Pressing this pin takes a small gear out of mesh, so that a fitter can set limit switches. A spring brings it back.

Heights are from the top of a plate. A guide bore of 5 mm runs from −6.35 to +6 mm. The gear, bored 5 mm and 5.05 mm long, turns freely on the pin with its lower face at −12.35 mm. A spring round the guide presses up, with about 4 N at rest and 7 N when pressed, on a loose 1 mm washer whose underside is at 9.5 mm. The pin must hold that washer, and must itself be stopped at the guide's lower end.

The stroke is 3.5 mm down. At rest the pin may reach from −13.7 mm, where a wheel lies beneath its stroke, to +16 mm under a lid. Closed box; 1,000 a year.

A pin that slides, carries a turning gear and gets pressed by a screwdriver or finger should be steel that doesn't rust. I turn it from 303 stainless bar, which cuts well and needs no plating.

The stem is 4.95 mm, an easy slide in both guide and gear. A 7 mm head under the gear carries it; the head is only 0.9 mm thick, because the wheel below leaves about 0.5 mm at full stroke.

Everything else is held by two standard clips in 4 mm grooves, 0.75 mm wide, so the pin goes in from below and comes apart with a small tool. The lower groove ends at −6.35 mm: its clip keeps the gear on with 0.2 mm of end play, and also meets the guide when the pin is up. The upper groove starts at 10.5 mm, right above the spring's washer. The stem ends at 14 mm, so some of it stands above the clip to press on.

The model, in FreeCAD:

```python
"""Plunger."""

import FreeCAD as App
import Part
from FreeCAD import Vector

TOP_T = 6.35
FINE_WIDE = 2.5
SETTING_D = 5
SETTING_TALL = 14
SPRING = (0.7, 9, 3.5, 13, 9.5)
GEAR_GAP = 0.7


def half_section(outside):
    """The face that is revolved about z."""
    corners = outside + [(0, outside[-1][1]), (0, outside[0][1]), outside[0]]
    return Part.Face(Part.makePolygon([Vector(r, 0, z) for r, z in corners]))


def cut_groove(shape, d, z, wide, outside=30):
    ring = Part.makeCylinder(outside / 2, wide, Vector(0, 0, z))
    ring = ring.cut(Part.makeCylinder(d / 2, wide, Vector(0, 0, z)))
    return shape.cut(ring)


SETTING_CLIP = (4, SPRING[4] + 1, 0.75)
CAM_TEETH = (-TOP_T - 0.3 - FINE_WIDE, -TOP_T - 0.3)
SETTING_TEETH = (CAM_TEETH[0] - GEAR_GAP, CAM_TEETH[1])
IDLER_Z = SETTING_TEETH[0] - FINE_WIDE  # the gear's lower face, which rests on the pin's head
PLUNGER_CLIP = (SETTING_CLIP[0], -TOP_T - SETTING_CLIP[2], SETTING_CLIP[2])

shaft_r = (SETTING_D - 0.05) / 2
PLUNGER = [
    (7 / 2 - 0.2, IDLER_Z - 0.9),
    (7 / 2, IDLER_Z - 0.9 + 0.2),
    (7 / 2, IDLER_Z),
    (shaft_r, IDLER_Z),
    (shaft_r, SETTING_TALL - 0.2),
    (shaft_r - 0.2, SETTING_TALL),
]

plunger = half_section(PLUNGER).revolve(Vector(0, 0, 0), Vector(0, 0, 1), 360)
plunger = cut_groove(plunger, *SETTING_CLIP)
plunger = cut_groove(plunger, *PLUNGER_CLIP)

result = plunger
Part.show(result)
```
